Each switch has six of these, so 600,000 a year: one carries 25 A from a clamped wire to a 4 mm contact tip that is welded to it. Measured from the switch's axis and from the plastic bed on which the piece lies, the tip sits 8.6 mm out on the side away from the bed, the piece may start 5 mm out, and the clamp is centred 19.5 mm out. There a steel cage, 5.3 mm wide inside with a 1.2 mm floor, starts at bed level and must have 4.2 mm of room for the wire below the contact; an M4 screw with a 3 mm flat point pushes on the contact from the other side at 1.2 N m, and the slot round it is 5.5 mm wide.

Tip and wire lie at different heights, so the contact is a strip with a step: a foot on the bed, a riser at 13.8 mm, and a tongue whose underside is 5.4 mm up, for the cage's floor and the wire.

Copper strip of 1.5 x 5 mm has 7.5 mm², which means 3.3 A/mm² at 25 A. It also passes the cage with 0.15 mm a side. The screw gives about 1.2 / (0.2 x 0.004) = 1500 N. The wire pushes back directly opposite, so the tongue is squeezed and not bent. Under the 3 mm point that is about 210 MPa, which is why the strip is half-hard.

At this quantity it is blanked and bent in the press shop, with 1.2 mm inside radii so the half-hard strip does not crack. The tongue ends in a 2.4 mm lip turned up by 35°, which leads the wire underneath. The corners at both ends are rounded to 1 mm. The copper stays bare; only the tip needs silver.

The model, in FreeCAD:

```python
"""Fixed contact. Its foot carries the tip; the cage lifts the wire against its tongue, whose lip leads the wire in."""

from math import cos, radians, sin, tan
import FreeCAD as App
import Part
from FreeCAD import Vector

STRIP_T = 1.5
STRIP_W = 5
STRIP_R = 1.2
STRIP_CORNER = 1
STRIP_END = 5
RISER_Y = 13.8
TONGUE_END, TONGUE_LIP, TONGUE_ANGLE = 22.8, 2.4, 35
CAGE_T = 1.2
WIRE_ROOM = 4.2
TONGUE_RISE = CAGE_T + WIRE_ROOM


def edges_at(shape, points):
    """Edges of a shape that have their middle at one of the points."""
    return [e for e in shape.Edges if any(e.CenterOfMass.distanceToPoint(p) < 0.001 for p in points)]


mid, turn = STRIP_T / 2, radians(TONGUE_ANGLE)
tongue_top = TONGUE_RISE + STRIP_T
miter = mid * tan(turn / 2)

# Middle of the lip's end, and the step from there to its upper face
tip = Vector(0, TONGUE_END + TONGUE_LIP * cos(turn), TONGUE_RISE + mid + TONGUE_LIP * sin(turn))
up = Vector(0, -mid * sin(turn), mid * cos(turn))

# Bends of the strip: foot to riser, riser to tongue, tongue to lip
inner = [
    Vector(0, RISER_Y, STRIP_T),
    Vector(0, RISER_Y + STRIP_T, TONGUE_RISE),
    Vector(0, TONGUE_END - miter, tongue_top),
]
outer = [
    Vector(0, RISER_Y + STRIP_T, 0),
    Vector(0, RISER_Y, tongue_top),
    Vector(0, TONGUE_END + miter, TONGUE_RISE),
]

outline = [
    Vector(0, STRIP_END, 0), outer[0], inner[1], outer[2], tip - up,
    tip + up, inner[2], outer[1], inner[0], Vector(0, STRIP_END, STRIP_T),
]
profile = Part.Face(Part.makePolygon(outline + [outline[0]]))
profile.translate(Vector(-STRIP_W / 2, 0, 0))
contact = profile.extrude(Vector(STRIP_W, 0, 0))

contact = contact.makeFillet(STRIP_R, edges_at(contact, inner))
contact = contact.makeFillet(STRIP_R + STRIP_T, edges_at(contact, outer))

side = Vector(STRIP_W / 2, 0, 0)
foot = Vector(0, STRIP_END, mid)
corners = edges_at(contact, [foot - side, foot + side, tip - side, tip + side])
contact = contact.makeFillet(STRIP_CORNER, corners)

result = contact
Part.show(result)
```
